- Purpose: safety signs on the rear end of a servo motor, readable by a fitter who opens the machine.
- Signs to carry: two triangular warnings, 15 mm on a side, next to each other, and one round sign of 13 mm above them.
- Surface: painted aluminium, level, with a free square of 39 mm centred on the motor's axis. Recessed screw heads lie outside that square.
- The face reaches about 100 °C and meets dust and water spray.
- Quantity 20,000 a year. Printing is a separate step.

The signs must stay on a hot, sprayed face, so the label is self-adhesive polyester film, 0.2 mm thick.

Its outline follows the signs: a wide foot for the two triangles and a round head, 15 mm across, for the disc. It is about 35.5 mm wide and 24.5 mm high. That keeps it inside the 39 mm square, so no part bridges a screw recess, where the film would lift and collect water.

The outer corners of the foot are rounded to 1.5 mm and the inner bends to 1 mm, which leaves no sharp point to peel. The film is cut with a steel-rule die. Such a die is bent from strip, so a contour is as easy to cut as a rectangle.

CAD program (build123d, mm):

```python
"""Warning label."""

from build123d import *

LABEL_T = 0.2
WARNING_W, WARNING_FOOT, WARNING_ROUND, WARNING_UP = 36, -11.5, 15, 5.5


def outline(corners, plane=Plane.XY):
    """A polygon through (x, y) or (x, y, radius) corners."""
    with BuildSketch(plane) as sketch:
        Polygon(*[c[:2] for c in corners], align=None)
        for x, y, radius in (c for c in corners if len(c) == 3):
            fillet(sketch.vertices().sort_by_distance((x, y, 0))[0], radius)
    return sketch.sketch


def warning_corners():
    """Two triangles under a disc."""
    r, top = WARNING_ROUND / 2, WARNING_UP + WARNING_ROUND / 2
    half = [(WARNING_W / 2 + 1, WARNING_FOOT, 1.5), (r + 2, WARNING_UP - 2.5, 1), (r, WARNING_UP - 1.5, 1), (r, top, r - 0.1)]
    return half + [(-x, y, radius) for x, y, radius in half[::-1]]


with BuildPart() as label:
    extrude(outline(warning_corners()), LABEL_T, dir=(0, 0, 1))

result = label.part
```
